- Cross member at the end of a welded box truss inside a large outdoor figure. It carries a beam that holds a hinge bearing.
- Datum: the rung's centre.
- Each end meets the flat inner face of a 40 mm square tube; these faces are 340 mm apart.
- The beam, 40 mm square, butts on the middle of one side face, level with the rung.
- Worst load, with a person on the hinged tail: 7.4 kN along the beam, either way.
- At the same time 1.34 kN presses down on the beam 380 mm from the rung's centre line.
- Painted, under a hide that sheds rain.
- 48 a year.

The beam does two things to the rung: it bends it sideways and twists it. If I count the ends as pinned, 7.4 kN gives 7,400 × 0.34 / 4 = 630 N m, and the downward load adds 114 N m the other way. The twist is 1.34 × 0.38 = 510 N m, half to each end.

A closed square tube takes twist well, and at 40 x 40 its walls line up with those of the beam and the side tubes, so the welds lie on stiff edges. With a 1.5 mm wall the section modulus is about 2,740 mm³, and the two bendings reach 270 MPa, past the 235 of mild steel. With 3 mm it is about 4,660 mm³ and they reach 160 MPa; the twist adds 31 MPa of shear. So the rung is S235 tube, 40 x 40 x 3, sawn square to 340 mm, with no holes.

The part in CadQuery (millimetres):

```python
"""End rung, along z from the middle of one end; the brief's datum, the rung's centre, lies at z = 170."""

import cadquery as cq

w, h, wall = 40, 40, 3  # the beams of neck and tail twist these rungs
TRUSS_Y = 190
length = 2 * TRUSS_Y - w

bore = (
    cq.Workplane("XY")
    .rect(w - 2 * wall, h - 2 * wall)
    .extrude(length)
    .edges("|Z")
    .fillet(wall)
)

result = (
    cq.Workplane("XY")
    .rect(w, h)
    .extrude(length)
    .edges("|Z")
    .fillet(2 * wall)
    .cut(bore)
)
```
